Design the carrier for the electronics in a pressure bottle with a 148 mm bore. Datum: the bottle's axis. The carrier spans 630 mm between the connector cap and a plastic guide disc, and slides out with the cap. Each end offers two M4 threads, 20 mm either side of the middle and 53 mm below the axis. On top go six boards, 88 mm long and 96 wide, at 96 mm pitch, the first centred 95 mm from the cap; each has four M3 standoffs on a 78 × 86 mm pattern. Underneath hang a modem (60 × 70 × 18 mm, screws 50 × 60) below the fourth board and a converter (61 × 58 × 13, screws 50.8 × 48.3) below the fifth. Five wires pass through in grommets for 7 mm holes. Allow 2 kg in all, and 3 g when the vehicle lands. Dry air inside. 20 a year.

The boards want a flat floor and the span wants depth, so the tray is one 2 mm sheet with all four edges folded down. 5052 aluminium takes the tight 2 mm bends without cracking. The blank is laser-cut, and the standoffs' holes are drilled to size.

The long lips do the work. With 14 mm lips the section has about 2,570 mm⁴, and 20 N sags it 0.4 mm over 630 mm. A flat sheet has 72 mm⁴ and would sag 13 mm. At 3 g the stress is about 22 MPa.

The floor is 108 mm wide and lies 34 mm below the axis, which leaves the height above for tall coils. The lips' lower corners are then 72.2 mm from the axis, 1.8 mm inside the bore. The end flanges are 64 mm wide and 28 mm deep, with the M4 holes 19 mm down. The lips stop 12 mm short of each end, so the corners fold freely.

The model, in build123d:

```python
"""Tray. The origin is the middle of the floor's top face, 34 mm below the bottle's axis; x runs towards the connector cap, and z up."""

from build123d import *

CLEAR = {3: 3.4, 4: 4.5, 5: 5.5, 6: 6.6, 8: 9, 10: 11, 16: 17.5}
TRAY_LENGTH, TRAY_WIDTH, TRAY_THICK, TRAY_DROP, TRAY_BEND, TRAY_LIP, TRAY_END = 630, 108, 2, 34, 2, 14, (64, 28)
TRAY_LIP_LENGTH = TRAY_LENGTH - 24
TRAY_SCREWS = (40, 19)
BOARD_HOLES = (78, 86)
BOARD_PITCH = 96
BOARD_FIRST = 220
STANDOFF_D = 4.2
BOARD_X = {name: BOARD_FIRST - BOARD_PITCH * k for k, name in enumerate(("receiver", "processor", "transmitter", "profiler", "power", "line"))}
CONVERTER_HOLES = (50.8, 48.3)
MODEM_HOLES = (50, 60)
WIRE_HOLE_D = 7
WIRE_HOLES = {"converter in": (BOARD_X["power"] - BOARD_PITCH / 2, 12), "converter out": (BOARD_X["power"] + BOARD_PITCH / 2, 12),
              "modem line": (BOARD_X["profiler"] - BOARD_PITCH / 2, -6), "modem supply": (BOARD_X["profiler"] - BOARD_PITCH / 2, -20), "modem data": (BOARD_X["profiler"] + BOARD_PITCH / 2, -6)}
TOP = (Align.CENTER, Align.CENTER, Align.MAX)


def corners_of(size):
    return [(u * size[0] / 2, v * size[1] / 2) for u, v in ((-1, -1), (1, -1), (1, 1), (-1, 1))]


def bent_line(corners):
    """A line through corners (x, y, radius), between two plain ends."""
    with BuildLine() as line:
        FilletPolyline(*[corner[:2] for corner in corners], radius=[corner[2] for corner in corners[1:-1]])
    return line.line


def band(corners, thick):
    """The section of a strip that is bent along a middle line."""
    with BuildSketch() as sketch:
        trace(bent_line(corners).edges(), line_width=thick)
    return sketch.sketch


def bore_down(places, d, depth):
    """Holes that go down from each place."""
    with Locations(*places):
        Cylinder(d / 2, depth, align=TOP, mode=Mode.SUBTRACT)


def on_top(spots, z):
    return [Pos(x, y, z) for x, y in spots]


TRAY_SCREW_SPOTS = [(way * TRAY_SCREWS[0] / 2, -TRAY_DROP - TRAY_SCREWS[1]) for way in (-1, 1)]
STANDOFF_SPOTS = [(middle + x, y) for middle in BOARD_X.values() for x, y in corners_of(BOARD_HOLES)]
CONVERTER_SPOTS = [(BOARD_X["power"] + x, y) for x, y in corners_of(CONVERTER_HOLES)]
MODEM_SPOTS = [(BOARD_X["profiler"] + x, y) for x, y in corners_of(MODEM_HOLES)]
TRAY_END_HOLES = [Pos(way * TRAY_LENGTH / 2, y, -TRAY_SCREWS[1]) * Rot(0, way * 90, 0) for way in (1, -1) for y, _ in TRAY_SCREW_SPOTS]
TRAY_FLAT = (TRAY_LENGTH - 2 * (TRAY_BEND + TRAY_THICK), TRAY_WIDTH - 2 * (TRAY_BEND + TRAY_THICK))

def channel(width, drop):
    x, z, r = (width - TRAY_THICK) / 2, -TRAY_THICK / 2, TRAY_BEND + TRAY_THICK / 2
    return band([(-x, -drop), (-x, z, r), (x, z, r), (x, -drop)], TRAY_THICK)

with BuildPart() as part:
    Box(*TRAY_FLAT, TRAY_THICK, align=TOP)
    extrude(Plane.YZ * channel(TRAY_WIDTH, TRAY_LIP), amount=TRAY_LIP_LENGTH / 2, both=True)
    extrude(Plane.XZ * channel(TRAY_LENGTH, TRAY_END[1]), amount=TRAY_END[0] / 2, both=True)
    for spots, d in ((STANDOFF_SPOTS, STANDOFF_D), (CONVERTER_SPOTS + MODEM_SPOTS, CLEAR[3]), (WIRE_HOLES.values(), WIRE_HOLE_D)):
        bore_down(on_top(spots, 0), d, TRAY_THICK)
    bore_down(TRAY_END_HOLES, CLEAR[4], TRAY_THICK)

result = part.part
```
